- Screen along the long side of a cart's load tray. It fills the gap between the tray's lower rail and its rim rail.
- The gap is 820 mm long and 65 mm high.
- Tapped M5 bosses lie 12 mm in from both edges at each of the four corners, level with the rails' outer faces. There is nothing to fix to between them.
- Containers are stopped by the rim rail. Only light loose parts come to rest against the screen.
- It must come off from outside, for cleaning.
- Oily parts inside, in view outside.
- 200 a year, two for each cart.

A flat 2 mm sheet of 5052 aluminium is enough for a screen. It is laser cut to 819 x 64 mm, 0.5 mm short of the gap at each edge, with 2 mm corner radii, and powder coated against oil. Four 5.5 mm holes match the M5 bosses and leave 0.5 mm for the frame's tolerance. Four screws from outside release it.

The weak point is the span. Between the end screws lie 796 mm without support, and a strip 64 mm high and 2 mm thick bows by about 3.5 mm for each newton at its middle. It therefore keeps resting parts in place and hides them from the side, but does not hold back a push. A bent edge would stiffen it, at the cost of a second operation. A boss at mid-length would do about as much as a 10 mm edge, with some 0.3 mm of bow for each newton, and leaves the sheet flat. It is the first thing to add if loose parts prove heavier.

CAD program (CadQuery, mm):

```python
"""Tray side."""

import cadquery as cq

P = 30
CORNER_BOSS = 12
LENGTH = 880
HEIGHT = 750
END = LENGTH / 2
IN_X = END - P
Z_TRAY = 640
Z_RIM = HEIGHT - P / 2
TRAY_H = Z_RIM - Z_TRAY - P
PANEL_T = 2
PANEL_GAP = 0.5
CLEAR = {3: 3.4, 4: 4.5, 5: 5.5, 6: 6.6, 8: 9}


def grid(a, b, about=(0, 0)):
    return [(about[0] + i * a / 2, about[1] + k * b / 2) for i in (-1, 1) for k in (-1, 1)]


def corner_holes(width, height):
    """Where the brackets of an opening have their tapped bosses."""
    return grid(width - 2 * CORNER_BOSS, height - 2 * CORNER_BOSS)


width = 2 * (IN_X - PANEL_GAP)
height = TRAY_H - 2 * PANEL_GAP
holes = corner_holes(2 * IN_X, TRAY_H)
hole = CLEAR[5]
thickness = PANEL_T

result = (
    cq.Workplane("XY")
    .box(width, height, thickness, centered=(True, True, False))
    .edges("|Z")
    .fillet(2)
    .faces(">Z")
    .workplane(origin=(0, 0, thickness))
    .pushPoints(holes)
    .hole(hole)
)
```
